On a moving carriage, a standard servo hangs shaft down and swings a robot's head sideways. This part holds the servo above the carriage's table.

Datum: the swing axis, on the table's top face; y rearward, z up, in mm.

- Servo: case 40 x 20, from y = −10 to 30. Its ears rest at z = 17.5, with 2.9 mm tapping screws at x = ±5, y = −14 and 34. Peak torque 0.5 N m.
- Table: clearance holes for screws from below at (±10, 34.5) only.
- The head's flat deck, with a round tail of 13 mm radius, turns 30° each way between z = 2.5 and 7.5. Its screw heads reach z = 9.
- An arm on the head passes in front, so ahead of the axis nothing may lie more than 18 mm from it.
- The head pulls down with up to 3 N on the axis. Its tipping moment pushes the servo's shaft fore or aft with up to 20 N, 11 mm above the table.
- Yearly need: 5.

The head turns under the servo, so support can only come from behind: a rear leg with a shelf reaching forward over the deck. PLA is printed upside down on the flat top face, with the leg rising, so the shelf needs no support.

The leg starts at y = 16, 3 mm behind the deck's tail. The shelf is 7 mm thick with its underside at z = 10.5, clear of the screw heads. The part is 28 mm wide round a 20.6 x 40.6 mm opening, which leaves two rails of 3.7 mm. The head's pull, and the shaft's push 3 mm below the rails' middle, give (3 x 16 + 20 x 3)/(2 x 3.7 x 7²/6) = 1.8 MPa of bending where they meet the leg, and the push itself adds 20/(2 x 3.7 x 7) = 0.4 MPa. The servo's torque puts up to 500/48 = 10.4 N sideways on the front ear's screws, 30 mm ahead of the leg: at most 10.4 x 30/(2 x 7 x 3.7²/6) = 9.8 MPa more. Together that is 12 MPa, about a quarter of PLA's strength of some 50 MPa.

The front corners have a 10.5 mm radius, which keeps them within 17.9 mm of the axis, inside the arm's path. All screws tap into 2.3 mm pilots: right through the shelf at the servo's front ear, 9 mm deep at its rear ear, and 11 mm for the two table screws, which take the swing torque as about 25 N each.

CAD program (CadQuery, mm):

```python
"""Servo bridge. The origin is on the swing axis at the top of the head's deck, 7.5 mm above the brief's datum."""

import cadquery as cq

PLAY = 0.3
PILOT_29 = 2.3
SERVO_W, SERVO_L, SERVO_END = 20, 40, 10
SERVO_SEAT = 29
SERVO_HOLES = (10, 48)
SERVO_MID = SERVO_L / 2 - SERVO_END
TABLE_TOP = -7.5
SWING_SERVO_Z = 39
BRIDGE_W, BRIDGE_T, BRIDGE_FRONT, BRIDGE_REAR, BRIDGE_LEG = 28, 7, -17, 39, 16
BRIDGE_SCREW = (10, 34.5)
BRIDGE_TOP = SWING_SERVO_Z - SERVO_SEAT


def mirrored(*points):
    return [(side * x, y) for x, y in points for side in (-1, 1)]


SERVO_SCREWS = mirrored(*[(SERVO_HOLES[0] / 2, SERVO_MID + side * SERVO_HOLES[1] / 2) for side in (-1, 1)])


def span(plane, a0, a1, b0, b1):
    """A rectangle from a0 to a1 and b0 to b1 on the workplane."""
    return plane.moveTo((a0 + a1) / 2, (b0 + b1) / 2).rect(abs(a1 - a0), abs(b1 - b0))


half, rear = SERVO_W / 2 + PLAY, SERVO_L - SERVO_END + PLAY
table = cq.Workplane("XY", origin=(0, 0, TABLE_TOP))
top = cq.Workplane("XY", origin=(0, 0, BRIDGE_TOP))

bridge = (
    span(table, -BRIDGE_W / 2, BRIDGE_W / 2, BRIDGE_FRONT, BRIDGE_REAR)
    .extrude(BRIDGE_TOP - TABLE_TOP)
    .edges("|Z and >Y")
    .fillet(4)
    .edges("|Z and <Y")
    .fillet(10.5)  # clears the arm on the head as it swings
)
bridge = bridge.cut(span(table, -half, half, -SERVO_END - PLAY, rear).extrude(BRIDGE_TOP - TABLE_TOP))

# room for the head's deck to swing
swing_room = (
    span(cq.Workplane("YZ"), BRIDGE_FRONT - 5, BRIDGE_LEG, TABLE_TOP - 5, BRIDGE_TOP - BRIDGE_T)
    .extrude(BRIDGE_W, both=True)
    .edges("|X")
    .fillet(3)
)
bridge = bridge.cut(swing_room)

bridge = bridge.cut(top.pushPoints(SERVO_SCREWS).circle(PILOT_29 / 2).extrude(-9))
bridge = bridge.cut(table.pushPoints(mirrored(BRIDGE_SCREW)).circle(PILOT_29 / 2).extrude(11))

result = bridge
```
